This block sits on the spine's upper tube and holds the upper bearing of a rotor mast. The datum is the point where mast and tube axes cross at right angles.

The tube end is 19.9 mm outside, already bored for the mast, with a vertical 2 mm cross hole 9 mm forward of the mast. The mast is 10 mm and runs in a 10 x 15 x 4 bearing whose lower face is 18 mm below the datum. A collar under the inner ring pushes it upward with the rotor's lift, 25 N.

A servo bracket bolts to a flat side face 13 mm from the mast, with two M2.5 screws 8 mm fore and aft and 13 mm below the datum. Overhead, the swashplate at its lowest and tilted 7 degrees comes down to 11.6 mm above the datum.

Two a year, for dry outdoor use.

Lift pushes the bearing upward, so its seat opens downward and 4 mm of metal above the ring takes the thrust. No retaining ring is needed. The seat is 0.015 mm under size for a press fit, and the 13.5 mm bore above it clears the inner ring.

The block is milled from 6061-T6, 26 mm square, with 3 mm beside the tube bore. It reaches from 18 mm below the datum to 11.5 above. That top just passes under the swashplate and leaves a 1.5 mm roof over the tube.

The 20 mm tube bore leaves 0.1 mm for adhesive. A 2 mm dowel, 6 mm long, goes down through the roof into the tube's cross hole and keeps the block in its place on the tube while the bond cures.

The two M2.5 threads are 6 mm deep. At 8 mm off centre they pass beside the bearing seat, and they stay 3 mm clear of the tube bore.

CAD program (build123d, mm):

```python
"""Mast block."""

from build123d import *

PRESS = 0.015  # comes off the seat of a bearing's outer ring
RETAIN = 0.02  # goes onto a hole in which retainer holds a ring or a pin
TUBE_D = 20
LEAD = 0.3  # lead-in chamfer
PITCH = {2: 0.4, 2.5: 0.45, 3: 0.5}
MAST_BEARING = (10, 15, 4, 11.6, 13.2)
MAST_SHOULDER = 13.5
DOWEL, DOWEL_AT = (2, 6), 9  # the pin that locates the block on the tube end, and its distance from the mast
BLOCK_W, BLOCK_LOW, BLOCK_TOP, BLOCK_EDGE = 26, -18, 11.5, 1
BLOCK_TAP = (8, -13, 6)  # y, z, depth
UP = (Align.CENTER, Align.CENTER, Align.MIN)
CUT = Mode.SUBTRACT


def barrel(d, z0, z1, mode=Mode.ADD, at=(0, 0)):
    with Locations((*at, z0)):
        Cylinder(d / 2, z1 - z0, align=UP, mode=mode)


def drilled(d, at, along, depth, point=False):
    """A hole from a point along a direction, with or without the drill's point."""
    with Locations(Plane(at, z_dir=along)):
        Cylinder(d / 2, depth, align=UP, mode=CUT)
        if point:
            with Locations((0, 0, depth)):
                Cone(d / 2, 0, 0.3 * d, align=UP, mode=CUT)


def tapped(d, at, along, depth):
    """A blind thread, drilled three pitches deeper."""
    drilled(d, at, along, depth)
    drilled(d - PITCH[d], at, along, depth + 3 * PITCH[d], point=True)


def lead_in(builder, d, z, at=(0, 0), size=LEAD):
    rims = [e for e in builder.edges().filter_by(GeomType.CIRCLE) if abs(e.radius - d / 2) < 1e-3 and (e.arc_center - Vector(*at, z)).length < 1e-3]
    chamfer(rims, size)


SIDES = (-1, 1)

with BuildPart() as block:
    with BuildSketch(Plane.XY.offset(BLOCK_LOW)):
        RectangleRounded(BLOCK_W, BLOCK_W, BLOCK_EDGE)
    extrude(amount=BLOCK_TOP - BLOCK_LOW)
    barrel(MAST_SHOULDER, BLOCK_LOW, BLOCK_TOP, CUT)
    barrel(MAST_BEARING[1] - PRESS, BLOCK_LOW, BLOCK_LOW + MAST_BEARING[2], CUT)
    lead_in(block, MAST_BEARING[1] - PRESS, BLOCK_LOW)
    drilled(TUBE_D, (0, -BLOCK_W / 2, 0), (0, 1, 0), BLOCK_W)
    drilled(DOWEL[0] + RETAIN, (0, -DOWEL_AT, BLOCK_TOP), (0, 0, -1), DOWEL[1])
    for s in SIDES:
        lead_in(block, TUBE_D, 0, (0, s * BLOCK_W / 2))
        tapped(2.5, (BLOCK_W / 2, s * BLOCK_TAP[0], BLOCK_TAP[1]), (-1, 0, 0), BLOCK_TAP[2])

result = block.part
```
